The patient's elbow region rests on the front edge of a coated steel deck. That edge needs padding that can be wiped clean.

Distances are from the elbow axis, with the deck level:
- The deck's top is 32 mm above the axis and its front face 2 mm behind it. The edge between them is rounded to 6 mm.
- A lip hangs 10 mm down at the front, in two parts, each from 13.5 to 44 mm either side of the middle. Between them the deck's steel is cut back to 10 mm behind the axis.
- A cuff plate begins 56 mm behind the axis, just above the deck.
- Between the lip's parts sits a gear case, 28 mm in radius about the axis and 22.6 mm wide. The deck tilts about the same axis, so the two turn past each other.

1,500 pieces a year are needed.

Soft, washable and bent round an edge: this suits self-adhesive closed-cell EVA foam, 5 mm thick. It is cut flat on a steel-rule die, a cheap tool, and laid over the edge by hand.

The pad is 88 mm wide, as wide as the lip. On top it ends 0.5 mm before the cuff plate. In front it hangs down 9 mm, so the lip's last millimetre stays bare and the foam has no loose end below the steel.

With 5 mm of foam on the front face, its lower edge would come to 23 mm from the axis, inside the gear case's 28 mm. A notch 27 mm wide therefore removes the hanging part in the middle, and leaves 2.2 mm on each side of the case. It reaches up into the bend only as far as the case requires, and leaves 0.65 mm above it. Case and pad share one axis, so the clearance is the same at every tilt.

Between the lip's parts the foam has no steel under it, and an arm can press it down onto the case. The release liner is therefore slit, and a patch 27 mm wide stays on the adhesive from the steel's edge to the notch, so that the pad can't stick to the case.

CAD program (build123d, mm):

```python
"""Front pad."""

from math import asin, atan2, cos, degrees, dist, radians, sin
from build123d import *

FOAM = 5
CASE_R = 28
DECK_Z = 32
DECK_FRONT = 2
DECK_R = 6
NOTCH_Y, NOTCH_ANGLE = 13.5, 155  # in the front lip and its pad, over the gear case
PAD_Y, PAD_DROP = 44, 9
CUFF_SPAN = (56, 182)


def polar(r, angle, about=(0, 0)):
    return about[0] + r * cos(radians(angle)), about[1] + r * sin(radians(angle))


def belt(wheels, closed=True):
    """The lines and arcs of a belt round wheels (x, y, radius); a negative radius turns right."""
    spans = []
    for a, b in zip(wheels, wheels[1:] + wheels[:1] * closed):
        slant = max(-1, min(1, (b[2] - a[2]) / dist(a[:2], b[:2])))
        heading = degrees(atan2(b[1] - a[1], b[0] - a[0]) - asin(slant))
        leave, meet = polar(a[2], heading - 90, a), polar(b[2], heading - 90, b)
        if dist(leave, meet) < 0.001:
            leave = meet = leave if b[2] else meet
        spans.append((leave, meet, polar(1, heading)))
    edges = []
    for (leave, meet, way), following in zip(spans, spans[1:] + [spans[0] if closed else None]):
        if leave != meet:
            edges.append(Edge.make_line(leave, meet))
        if following and meet != following[0]:
            edges.append(Edge.make_tangent_arc(meet, way, following[0]))
    return edges


def filleted(corners):
    """The wheels that round off corners (x, y, radius)."""
    wheels = []
    for before, (x, y, r), after in zip(corners[-1:] + corners, corners, corners[1:] + corners[:1]):
        heading = degrees(atan2(y - before[1], x - before[0]))
        turn = (degrees(atan2(after[1] - y, after[0] - x)) - heading + 180) % 360 - 180
        r = r if turn > 0 else -r
        wheel = (*polar(r / cos(radians(turn / 2)), heading + 90 + turn / 2, (x, y)), r)
        if not wheels or dist(wheel, wheels[-1]) > 0.001:  # two corners may share one half circle
            wheels.append(wheel)
    return wheels


def ribbon(wheels, left, right=0):
    """The section of a strip that follows an open belt, so thick to its left and to its right."""
    one, other = (belt([(x, y, r - shift) for x, y, r in wheels], False) for shift in (left, -right))
    face = Face(Wire([*one, *other, Edge.make_line(one[0] @ 0, other[0] @ 0), Edge.make_line(one[-1] @ 1, other[-1] @ 1)]))
    return face if face.normal_at().Z > 0 else -face


def pad(start, edge, way):
    with BuildPart() as foam:
        with BuildSketch(Plane.XZ):
            add(ribbon(filleted([(edge, DECK_Z - PAD_DROP, 0), (edge, DECK_Z, DECK_R), (start, DECK_Z, 0)][::way]), FOAM))
        extrude(amount=PAD_Y, both=True)
    return foam.part


blank, bend = pad(CUFF_SPAN[0] - 0.5, DECK_FRONT, 1), (DECK_FRONT + DECK_R, DECK_Z - DECK_R)
with BuildPart() as foam:
    add(blank)
    with BuildSketch(Plane.XZ):
        Polygon(bend, polar(CASE_R, NOTCH_ANGLE, bend), (bend[0] - CASE_R, 0), (bend[0], 0), align=None)
    extrude(amount=NOTCH_Y, both=True, mode=Mode.SUBTRACT)

result = foam.part
```
